- Part of a servo motor's rotor core: carries the flux behind eight magnets and their torque to the shaft.
- Datum: shaft axis.
- Shaft seat: 36.08, knurled; the core is pressed on as one pack, 50 long.
- Magnets: eight, 45° apart, 22 wide with flat backs 33 from the axis, bonded on. They must find their places without a fixture.
- Room: a 75 mm plate closes each end of the core.
- The stator's 0.5 mm sheets each leave a round slug of 78 that is otherwise scrap.
- Peak torque 9.55 N m at up to 3000 rpm, with flux ripple from twelve stator teeth.
- Yearly need: 12,000 cores.

A solid steel core would carry the flux, but the ripple from the teeth would drive eddy currents in it. The stator's slugs offer thin electrical steel at no extra strip, so I stamp the core from those: 100 sheets of 0.5 make the 50 mm, or 1.2 million sheets a year.

The outline is an octagon, 66 across its flats, so each magnet beds on a flat face. A nib 1 mm high at each corner leaves 22.2 between neighbours and places the magnets with 0.2 of play. The corners reach about 72 across, inside both the slug and the end plates.

A groove in each nib, 2.4 wide and 0.6 deep, takes a weld below the surface, which makes the loose sheets one pack for pressing.

Bore and outline are cut in the same stroke, so the magnets run true to the shaft. The bore is 36, giving 0.08 of interference on the knurl.

The model, in CadQuery:

```python
"""Rotor lamination."""

import math

import cadquery as cq

CORE_SEAT = 36
LAMINATION_T = 0.5
POLES, CORE_FLATS, NIB_H, WELD_GROOVE = 8, 66, 1, (2.4, 0.9, 1.2)  # the groove's width, its depth before the bottom is rounded, and that radius
MAGNET_W = 22
MAGNET_PLAY = 0.2
SLOT_R = 0.3


def turned(u, v, angle):
    """The point (u, v) turned about the origin by an angle in degrees."""
    c, s = math.cos(math.radians(angle)), math.sin(math.radians(angle))
    return u * c - v * s, u * s + v * c


def rotor_corners():
    """An octagon, with a nib at each corner that sets the magnets; a groove in each nib takes the weld that makes the sheets one pack."""
    flat, half, between = CORE_FLATS / 2, (MAGNET_W + MAGNET_PLAY) / 2, 180 / POLES
    pole = [(flat + NIB_H, -half - 0.3, SLOT_R), (flat, -half), (flat, half), (flat + NIB_H, half + 0.3, SLOT_R)]
    crown, (width, depth, radius) = turned(*pole[-1][:2], -between)[0], WELD_GROOVE
    groove = [(crown, -width / 2), (crown - depth, 0, radius), (crown, width / 2)]
    return [(*turned(u, v, k * between), *r) for k in range(2 * POLES) for u, v, *r in (groove if k % 2 else pole)]


corners = rotor_corners()
lamination = cq.Workplane("XY").polyline([corner[:2] for corner in corners]).close().extrude(LAMINATION_T)
for radius in (SLOT_R, WELD_GROOVE[2]):
    spots = [cq.Vector(corner[0], corner[1], LAMINATION_T / 2) for corner in corners if corner[2:] == (radius,)]
    lamination = (
        lamination.edges("|Z")
        .filter(lambda e: any((e.Center() - spot).Length < 1e-4 for spot in spots))
        .fillet(radius)
    )

result = lamination.faces(">Z").workplane(origin=(0, 0, 0)).hole(CORE_SEAT)
```
